Carrying handle for a 16 kg hydraulic spreader, 600 a year. It must turn all round the tool's barrel and stay where it is put.

The datum is the flat plate behind it; measure forwards. The barrel is 69.8 mm in diameter. A ring closes the space 36.5 mm ahead. A rubber O-ring in the barrel, 20 to 23 mm ahead, stands out to about 70.7 mm in diameter and gives the friction.

From 94 mm forwards the tool's open jaws sweep a radius of up to 79 mm, and the handle must clear them at every angle. Allow three times the weight for jerks. It has to take a gloved hand, and it will be knocked about in rain and grit.

Loop, arm and collar in one piece suit a sand casting at this number; dies for pressure casting would have few parts to pay for them. I use aluminium A356, heat-treated to T6 and painted, with 1.5° of draft from a parting plane through the middle.

The collar is 35.5 mm long, which leaves 1 mm of end play, and 85 mm outside. Its 70 mm bore is machined, with a 1 mm lead-in to pass over the O-ring.

The loop's centre lies 115 mm from the axis and 96 mm ahead of the collar's rear face. It leans by 13°, and its inner edge passes about 10 mm outside the jaws' sweep. The opening is about 36 by 126 mm, enough for a glove.

The rim is 24 mm broad and about 8 mm thick. The arm holds the loop by its rear end only, and 470 N in the middle of the outer 90 mm side pulls 68 mm ahead of that end. About half of this moment bends the rim beside the arm: 470 × 68/2 over 24 × 8²/6 gives 62 MPa before the edges are rounded. They get a 2.2 mm radius for the hand.

A 5 mm rim would reach about 155 MPa. That is too much: sand-cast A356 yields at about 85 MPa as cast and 165 MPa in T6. With 8 mm and T6 the rim yields only at more than twice the load. The heat treatment comes before the machining, because quenching can warp the collar.

The model, in CadQuery:

```python
"""Handle. x is the barrel's axis; x = 0 is the collar's rear face, next to the plate, and forwards is -x."""

from math import radians, tan
import cadquery as cq

BARREL_D = 70
COLLAR_D = 85
COLLAR_L = 35.5
CAST_DRAFT = 1.5
CAST_STOCK = 2
LOOP_AT, LOOP_SPAN, LOOP_ANGLE, LOOP_W, LOOP_WALL, LOOP_H, LOOP_R = (-96, -115), 90, 13, 53, 8, 24, 2.2  # clears the open jaws all round
LUG_H, LUG_BLEND, COLLAR_LEAD_IN = 15, 2, 1
LUG = [(-32, -36), (-32, -50), (-52, -86), (-34, -100), (-1, -56), (-1, -36)]


def handle_casting():
    """Loop, lug and solid collar with their draft, parted at z = 0; stock on the collar's rear face."""
    r = COLLAR_D / 2
    lean = r * tan(radians(CAST_DRAFT))
    lug = (
        cq.Workplane("XY")
        .polyline(LUG)
        .close()
        .extrude(LUG_H / 2, taper=CAST_DRAFT)
        .faces(">Z")
        .edges()
        .fillet(LOOP_R)
    )
    loop = (
        cq.Workplane("XY")
        .pushPoints([LOOP_AT])
        .slot2D(LOOP_SPAN + LOOP_W, LOOP_W, LOOP_ANGLE)
        .extrude(LOOP_H / 2, taper=CAST_DRAFT)
    )
    opening_w = LOOP_W - 2 * LOOP_WALL
    opening = (
        cq.Workplane("XY", origin=(0, 0, LOOP_H / 2))
        .pushPoints([LOOP_AT])
        .slot2D(LOOP_SPAN + opening_w, opening_w, LOOP_ANGLE)
        .extrude(-LOOP_H / 2, taper=CAST_DRAFT + 0.5)
    )
    casting = lug.union(loop).cut(opening).faces(">Z").edges().fillet(LOOP_R)
    casting = (
        casting.edges("%CIRCLE")
        .filter(lambda e: abs(e.Center().z - LUG_H / 2) < 0.1)
        .sort(lambda e: e.Length())[-1]
        .fillet(LUG_BLEND)
    )
    casting = casting.mirror("XY", union=True)

    drafted = (
        cq.Workplane("XZ")
        .polyline([
            (-COLLAR_L, 0),
            (lean - COLLAR_L, -r - 1),
            (CAST_STOCK, -r - 1),
            (CAST_STOCK + lean, 0),
            (CAST_STOCK, r + 1),
            (lean - COLLAR_L, r + 1),
        ])
        .close()
        .extrude(COLLAR_D, both=True)
    )
    collar = drafted.intersect(
        cq.Workplane("YZ", origin=(-2 * COLLAR_L, 0, 0)).circle(r).extrude(4 * COLLAR_L)
    )
    return (
        casting.union(collar)
        .edges("|X")
        .filter(lambda e: -r < e.Center().y < 0)
        .fillet(LUG_BLEND)
    )


stock = cq.Workplane("YZ").rect(2 * COLLAR_D, 2 * COLLAR_D).extrude(COLLAR_L)
bore = (
    cq.Workplane("XY")
    .polyline([
        (-COLLAR_L - 1, 0),
        (-COLLAR_L - 1, BARREL_D / 2),
        (-COLLAR_LEAD_IN, BARREL_D / 2),
        (0, BARREL_D / 2 + COLLAR_LEAD_IN),
        (0, 0),
    ])
    .close()
    .revolve(360, (0, 0, 0), (1, 0, 0))
)
handle = handle_casting().cut(stock).cut(bore)  # machined after the heat treatment to T6

result = handle
```
